Two of these, 66 mm apart, form the sides of a small rover's frame; four are made a year. From the frame's middle (x) and the axle line (z), each takes M3 screws for shock tops at x ±85, z 133, for a tray at ±34, 123.5 and for a belly pan at 0, 46.5. M4 screws for links go at ±32, 52 and ±62, 112. One side also has a switch with a 6 mm bush at 0, 105. The other carries a 138 x 45 mm battery centred at 0, 109, on a 4 mm foam pad that keeps it off the screw heads behind it, held by two ties at x ±10 that loop over the frame's top edge and must return below the battery. A shock pushes with up to 240 N, 18 mm outside the plate; its screw goes on into a 7 mm aluminium spacer that joins the two plates. Dust and flying gravel are normal.

All the mounting points lie in one plane, so a flat plate does the job, and laser cutting makes the outline, holes and windows in one go without tooling. I choose 3 mm 6061-T6.

The outline follows the load points: narrow at the belly, with two arms reaching up and out to the shocks. Where an arm begins, it is about 21 mm deep. A 240 N push 10 mm further out bends it with only about 10 MPa in the plane. The shock's offset bends it far harder, out of the plane: 240 N x 19.5 mm, to the middle of the plate's thickness, is 4.7 N m. Beside the end of the arm's slot about 15 mm of metal is left, so an arm that took this alone would see about 210 MPa. That is under the alloy's yield of 240 MPa, but not by much; the spacer between the plates takes a share of it.

Five windows leave struts between the link and shock points. The middle one ends at z 84, just under the battery, so the ties can pass back through it. Each arm also has a 22 x 7 mm slot.

Holes are 3.4 and 4.5 mm, with play for lining up the frame. The plate is symmetrical and always has the 6.2 mm switch hole, so one cutting file serves both sides.

The part in CadQuery (millimetres):

```python
"""Side plate, drawn flat: X is the frame's x, Y is its z, up from the axle line, and Z is the plate's thickness."""

import cadquery as cq

M3_CLEAR = 3.4
M4_CLEAR = 4.5
PLATE_T = 3
LOWER_PIVOT, UPPER_PIVOT, SHOCK_PIVOT = (32, 52), (62, 112), (85, 133)
SIDE_OUTLINE = [(42, 42), (49, 62), (50, 84), (71, 92), (73, 118), (96, 126), (93, 142), (50, 138)]  # one half
SIDE_WINDOWS = [[(0, 60), (0, 84), (18, 84), (10, 60)], [(17, 60), (25, 84), (44, 84), (42, 60)], [(16, 94), (16, 116), (52, 116), (52, 94)]]
SIDE_SLOT = (64, 131, 22, 7)
SKID_SCREW = (0, 46.5)
SWITCH_AT = (0, 105)
SWITCH_BUSH = 6
TRAY_Z = (120, 127)
TRAY_SCREW_X = 34


def both_ends(*points):
    return [(way * x, z) for x, z in points for way in (1, -1)]


SIDE_HOLES = {M3_CLEAR: both_ends(SHOCK_PIVOT, (TRAY_SCREW_X, sum(TRAY_Z) / 2)) + [SKID_SCREW], M4_CLEAR: both_ends(LOWER_PIVOT, UPPER_PIVOT), SWITCH_BUSH + 0.2: [SWITCH_AT]}

outline = SIDE_OUTLINE + [(-x, z) for x, z in reversed(SIDE_OUTLINE)]
plate = cq.Workplane("XY").polyline(outline).close().extrude(PLATE_T).edges("|Z").fillet(7)

windows = cq.Workplane("XY")
for window in SIDE_WINDOWS:
    windows = windows.polyline(window).close()
windows = windows.extrude(PLATE_T).mirror("YZ", union=True).edges("|Z").fillet(3)
plate = plate.cut(windows)

slots = cq.Workplane("XY").pushPoints(both_ends(SIDE_SLOT[:2])).slot2D(*SIDE_SLOT[2:]).extrude(PLATE_T)
plate = plate.cut(slots)

for d, places in SIDE_HOLES.items():
    plate = plate.cut(cq.Workplane("XY").pushPoints(places).circle(d / 2).extrude(PLATE_T))

result = plate
```
